- Mounts a small climate logger on the outside of a vehicle's plastic shell.
- The logger is a bare board, 54 wide, 64 high and 1.6 thick, about 20 g, with all its parts on the front. Its centre is 287 mm above the floor.
- The shell's face leans 1.2° from upright. It is smooth from height 214 to 306, then rounds away. Across the board's width it bows by up to 0.3 mm.
- Electronics inside can make the shell warmer than the air that the logger measures.
- Indoor use, with jolts from door sills; 50 a year.

With a 20 g board and a slightly bowed face, double-sided foam tape is all the fixing it needs: it follows the 0.3 mm bow and needs no holes in the shell. Four millimetres of foam also slow the heat from the shell, but not enough: 0.04 x 0.048 x 0.040 / 0.004 is about 0.02 W/K, while the board's front, at some 10 W/m²K, gives the air only 0.054 x 0.064 x 10, or about 0.035 W/K. The board so takes on 0.02 / (0.02 + 0.035), or about a third, of the shell's excess: on a shell 5 K warmer than the air, the logger reads nearly 2 K too high. For truer readings its temperature sensor must come off the board, on a short lead into free air.

The pad is 48 x 40. It stays 3 inside the board's sides, so its sticky edges are hidden behind the board. Its height is set by the shell: the board reaches up to 319, but the smooth face ends at 306. The pad therefore sits 6 below the board's centre and stops at 301.

The board's weight of 0.2 N is spread over 1,920 mm², so even hard jolts barely load the adhesive. Corners are rounded by 2 against peeling, and the shape is laser-cut from the roll.

CAD program (CadQuery, mm):

```python
"""Sensor pad, drawn lying flat: z = 0 is its face on the shell, and y points up the shell. The origin is the pad's centre, 281 above the floor."""

import cadquery as cq

SENSOR_BOARD = (54, 64)

result = (
    cq.Workplane("XY")
    .rect(SENSOR_BOARD[0] - 6, 40)
    .extrude(4)
    .edges("|Z")
    .fillet(2)
)
```
